We need the piece that joins a small electric motor to a thin printed nacelle on a UAV's wing. Measure back from the motor's rear face, along its axis.

Motor: four M3 threads on a 16 mm cross (8 from the axis), 3.5 deep at most. Three leads pass back, and its shaft end needs room at the centre. It gives 9 N of thrust and 0.105 N m of torque, and its base runs hot.

Nacelle: its neck, 29 across, starts 3 behind the motor's face. The bore is 26. Below the axis is a flat-bottomed way 20.5 wide, with its floor 13.6 down. The floor has two 3.4 holes, 12 apart, 9.5 back. A 4.2 hole is opposite, on top. Under the floor the chin is 25 wide and reaches 16.3 down at its front edge. Air intakes open 16 back and must stay clear.

The motor must come off with a hex key. Six a year.

Heat picks the material: ASA keeps its stiffness at a temperature where PLA would sag. It is printed with the motor's face on the bed, so that face is flat.

A 3 mm flange fills the gap to the neck and follows its outline, chin included. An M3 × 6 screw through it engages the motor by 3, inside the 3.5 limit. Behind it a 25.6 plug enters the bore and ends 15 back, ahead of the intakes.

The plug's underside is a flat foot 20 wide on the nacelle's floor. Two M3 inserts in it let screws clamp floor and foot together, so friction carries thrust and torque. A third insert on top takes a shouldered screw as a peg.

The plug is a 1.7 wall, thickened at the foot and the peg and cut away round the motor screws' heads. A 7 mm hole clears the shaft, and two 6.4 × 4.4 slots pass leads and cooling air.

CAD program (FreeCAD, mm):

```python
"""Motor mount. A flange for the motor's 16 mm cross of M3 screws, on a plug that enters the nacelle along -z; x is downward."""

import math

import FreeCAD as App
import Part
from FreeCAD import Vector

LEAD_IN = 0.5  # chamfer round the plug's rear end
INSERT_D, INSERT_L = 4, 4  # M3 heat-set insert
M3_CLEAR = 3.4
MOTOR_X = 258.5
MOUNT_T = 3
NECK_R = 14.5
BAY_R = 13
MOUNT_SCREW_X = 268
MOUNT_SCREW_Z = MOTOR_X - MOUNT_SCREW_X
MOUNT_PLUG_R, MOUNT_PLUG_L = BAY_R - 0.2, 12
MOUNT_FOOT = (20, 13.6)  # the plug's flat underside, which is clamped on the chin: width, and depth under the thrust line
CHIN_W = 25
CHIN_T = 3
CHIN_DEPTH = MOUNT_FOOT[1] + CHIN_T
CHIN_EASE = (2, 0.3)
MOUNT_SCREW_Y = 6
MOTOR_HOLES = 16


def rod(start, way, d, length):
    return Part.makeCylinder(d / 2, length, Vector(*start), Vector(*way))


def rounded_box(length, width, height, radius, corner):
    box = Part.makeBox(length, width, height, corner)
    return box.makeFillet(radius, [e for e in box.Edges if e.BoundBox.ZLength > height / 2])


def chin_outline(depth, width=CHIN_W):
    """Across the neck, with x downward from the thrust line."""
    return rounded_box(depth, width, MOUNT_T, 2, Vector(0, -width / 2, -MOUNT_T))


(width, foot), boss = MOUNT_FOOT, INSERT_L + 0.2
rear = -MOUNT_T - MOUNT_PLUG_L
up = (0, 0, 1)
motor_screws = [
    (MOTOR_HOLES / 2 * math.cos(math.radians(a)), MOTOR_HOLES / 2 * math.sin(math.radians(a)))
    for a in (45, 135, 225, 315)
]


def lead_in(shape):
    return shape.makeChamfer(LEAD_IN, [e for e in shape.Edges if e.CenterOfMass.z < rear + 0.01])


flange = Part.makeCylinder(NECK_R, MOUNT_T, Vector(0, 0, -MOUNT_T))
flange = flange.fuse(chin_outline(CHIN_DEPTH - CHIN_EASE[1])).removeSplitter()

foot_block = rounded_box(6, width, MOUNT_PLUG_L, 1, Vector(foot - 6, -width / 2, rear))
plug = lead_in(rod((0, 0, rear), up, 2 * MOUNT_PLUG_R, MOUNT_PLUG_L))
plug = plug.fuse(lead_in(foot_block)).removeSplitter()

hollow = rod((0, 0, rear), up, 2 * (MOUNT_PLUG_R - 1.7), MOUNT_PLUG_L)
hollow = hollow.cut([Part.makeBox(3.8, 8, MOUNT_PLUG_L, Vector(0.9 - MOUNT_PLUG_R, -4, rear)), foot_block])
plug = plug.cut(hollow)
plug = plug.cut(Part.makeBox(4, 2 * MOUNT_SCREW_Y, MOUNT_PLUG_L, Vector(foot - boss - 4, -MOUNT_SCREW_Y, rear)))
plug = plug.cut([rod((x, y, rear), up, 2 * 3.7, MOUNT_PLUG_L) for x, y in motor_screws])

mount = flange.fuse(plug.removeSplitter()).removeSplitter()

holes = [rod((0, 0, -MOUNT_T), up, 2 * 3.5, MOUNT_T)]
holes += [rod((x, y, -MOUNT_T), up, M3_CLEAR, MOUNT_T) for x, y in motor_screws]
for y in (-8.8, 8.8):  # leads and cooling air
    slot = Part.makeBox(2, 4.4, MOUNT_T, Vector(-1, y - 2.2, -MOUNT_T))
    slot = slot.multiFuse([rod((x, y, -MOUNT_T), up, 4.4, MOUNT_T) for x in (-1, 1)])
    holes.append(slot.removeSplitter())
mount = mount.cut(holes)

mount = mount.cut(rod((-MOUNT_PLUG_R, 0, MOUNT_SCREW_Z), (1, 0, 0), INSERT_D, 7))
mount = mount.cut([rod((foot, way * MOUNT_SCREW_Y, MOUNT_SCREW_Z), (-1, 0, 0), INSERT_D, 7) for way in (1, -1)])

result = mount.removeSplitter()
Part.show(result)
```
